Inside a hand clamp, a spring pushes two jaws apart behind their hinge and so closes the forks in front of it. It surrounds an arbor 11 mm across and 47 mm long on the hinge axis, between jaw ears 48 mm apart. With the forks closed on their work, each jaw's inner face lies 12 mm from that axis and is flat for 16 mm behind it. The forks must press with at least 60 N, 41 mm from the axis. Squeezing turns the jaws by 15°, and the hand, 118 mm from the axis, should then need no more than 55 N. The jaws are anodised and must not be scratched. Steam and dry heat to 180 °C. Annual need is 2,400.

The limits ask for at least 2.5 N·m with the forks closed and at most 6.5 N·m after 15° more. A soft spring with much preload suits that best.

I coil 4 mm stainless 301 wire in about 9.5 turns at 16 mm mean diameter. That gives roughly 5.0 N·m per radian. Preloaded by 43° it holds 3.7 N·m, or 91 N at the forks. At 58° it reaches 5.0 N·m, or 43 N at the hand.

The bending stress is then 5,000/6.3 = 800 MPa, and about 990 MPa on the inside of the coil, which hard-drawn wire can carry. Squeezing winds the coils tighter, the better direction for a torsion spring. Their 12 mm bore shrinks by less than 0.1 mm and stays clear of the arbor. The coils are 45.6 mm long, within the 48 mm.

Both legs point to the rear and splay by 7° to reach the jaws. That is the fitted shape, and the program draws it. The spring must be coiled with its free legs 43° wider, at 57° to each other, or it has no preload. Their ends curl inward, so the wire's flank bears on the anodising and not a cut end.

CAD program (FreeCAD, mm):

```python
"""Clamp spring. Both legs point to -x; squeezing them together winds the coils tighter.

Drawn as fitted with the forks closed, wound up by 43 degrees: the legs are 14 degrees apart here, and 57 when free.
"""

import math

import FreeCAD as App
import Part
from FreeCAD import Vector

BASE_T = 11.5
FLANGE_TOP = 11.5
BEAD_H = 0.5
PIN_Z = -(FLANGE_TOP + BASE_T) / 2 - BEAD_H
WIRE = 4
WIND_R = 8
WIND_P = 4.4
WINDS = 9
LEG_SPLAY = 7
TOE, TOE_L = 25, 1  # each leg curls up at its end, and bears with its flank
LEG_L = (-PIN_Z - WIND_R - WIRE / 2) / math.sin(math.radians(LEG_SPLAY))
WRAP = 360 * WINDS + 180 - 2 * LEG_SPLAY
WIND_L = WIND_P * WRAP / 360


def turned(angle, offset):
    """Placement turned about z, then moved by offset along its own axes."""
    rotation = App.Rotation(Vector(0, 0, 1), angle)
    return App.Placement(rotation.multVec(offset), rotation)


LEG_ENDS = [turned(side * (90 - LEG_SPLAY), Vector(0, side * LEG_L, side * WIND_L / 2)) for side in (-1, 1)]
LEG_TIPS = [end * turned(side * TOE, Vector(WIND_R, side * TOE_L, 0)) for side, end in zip((-1, 1), LEG_ENDS)]

coils = Part.makeHelix(WIND_P, WIND_L, WIND_R).Edges[0]
coils.Placement = turned(LEG_SPLAY - 90, Vector(0, 0, -WIND_L / 2))
edges = [coils]
roots = (coils.Vertexes[0].Point, coils.Vertexes[-1].Point)
for side, root, end, tip in zip((-1, 1), roots, LEG_ENDS, LEG_TIPS):
    curl = [(end * turned(side * turn, Vector(WIND_R, 0, 0))).Base for turn in (0, TOE / 2, TOE)]
    edges.append(Part.LineSegment(root, curl[0]).toShape())
    edges.append(Part.Arc(*curl).toShape())
    edges.append(Part.LineSegment(curl[2], tip.Base).toShape())
path = Part.Wire(edges)

profile = Part.Wire([Part.makeCircle(WIRE / 2)])
profile.Placement = LEG_TIPS[0] * App.Placement(Vector(0, 0, 0), App.Rotation(Vector(1, 0, 0), -90))
spring = path.makePipeShell([profile], True, False)

result = spring
Part.show(result)
```
